- A pivot of the scissors that lift a mower's deck. It is fixed in one arm, 10 mm thick, and carries the next piece.
- Datum: the arm's outer face. The next piece starts 2 mm out and is 10 mm thick.
- In two places this is an arm with a bronze bush of 16 mm bore; in two it is a plate with a slot 16.3 mm wide.
- A flanged M10 × 16 screw, with a head 5.5 mm high, keeps the next piece on.
- The rubber track runs 26 mm from the datum.
- Load: up to 12 kN across the pivot if the deck jams; slow swinging.
- Grit and water. 1,200 a year.

Turned from S355 bar, which welds well, the stub is one piece from weld to thread. A 20 mm spigot, 8 mm long, sits in the arm and leaves 2 mm at the back for the weld. A collar of 26 mm, 1.8 mm high, keeps the two pieces apart.

The journal is 15.94 mm and ends 12.5 mm from the arm, half a millimetre past the next piece. The screw therefore seats on the stub and does not clamp the joint. With its head the pivot ends at 18 mm, 8 mm short of the track.

The stub is only 20.5 mm long in all, too short for a blind thread that takes a 16 mm screw, so M10 runs right through. At the journal's root, 12 kN × 5.2 mm = 62 N·m on 336 mm³ gives 186 MPa.

The model, in CadQuery:

```python
"""Short stub."""

import cadquery as cq

PIN_D = 16
PIN_PLAY = 0.06
JOURNAL = PIN_D - PIN_PLAY
STUB_SPIGOT = (20, 8)
SHORT_STUB = [(26, 1.8), (JOURNAL, 12.5)]

(flange_d, flange_top), (journal_d, end) = SHORT_STUB
spigot_d, spigot_length = STUB_SPIGOT

stub = (
    cq.Workplane("XY")
    .circle(flange_d / 2)
    .extrude(flange_top)
    .faces(">Z")
    .workplane()
    .circle(journal_d / 2)
    .extrude(end - flange_top)
    .faces("<Z")
    .workplane()
    .circle(spigot_d / 2)
    .extrude(spigot_length)
    .faces(">Z")
    .edges()
    .chamfer(0.3)
    .faces("<Z")
    .edges()
    .chamfer(0.5)
    .faces(">Z")
    .workplane()
    .hole(10)
)

result = stub
```
